A slip clutch under water is squeezed by a wave spring of 10.2 mm inside and 13.8 mm outside diameter, which pushes up with a steady 80 N at its fitted height of 3.2 mm. This part passes that force to a retaining clip, only 7 mm across, on the 5 mm shaft, and keeps the spring centred on the shaft. The clip's underside lies 4.5 mm above the spring's seat, hooks of a cover pass at 9.8 mm radius, and 30,000 clutches are made a year.

The clip is smaller than the spring's bore, so something has to bridge from 7 mm out to 13.8 mm. The force never lets up, and a plastic that creeps would slowly slacken the clutch. PBT with 30 per cent glass creeps little, takes up hardly any water and moulds cheaply.

The cap is a ring 15 mm across, which covers the spring and stays clear of the hooks. The height left over the spring sets its rim at 1.3 mm. Shear at the spring's inner edge is 80 / (2π × 5.1 × 1.3) = 2 MPa.

A pilot 9.8 mm across goes 1.4 mm down into the spring. It centres the spring and also thickens the cap to 2.7 mm where the clip bears. The bore is round, 5.2 mm, with a lead-in at its lower end, so the cap drops over the shaft at any angle.

The part in CadQuery (millimetres):

```python
"""Spring cap. Centres the clutch spring; its upper face is z = 0."""

import cadquery as cq

LEAD_IN = 0.4
SHAFT_D = 5
CLUTCH_SPRING, CAP_D, CAP_T, CAP_PILOT_L = (10.2, 13.8, 3.2), 15, 1.3, 1.4


def turned(profile):
    """A round body about Z from its (radius, height) profile."""
    return cq.Workplane("XZ").polyline(profile).close().revolve(360, (0, 0, 0), (0, 1, 0))


bore, pilot = SHAFT_D / 2 + 0.1, CLUTCH_SPRING[0] / 2 - 0.2

result = turned([
    (bore, 0),
    (CAP_D / 2, 0),
    (CAP_D / 2, -CAP_T),
    (pilot, -CAP_T),
    (pilot - LEAD_IN, -CAP_T - CAP_PILOT_L),
    (bore + LEAD_IN, -CAP_T - CAP_PILOT_L),
    (bore, LEAD_IN - CAP_T - CAP_PILOT_L),
])
```
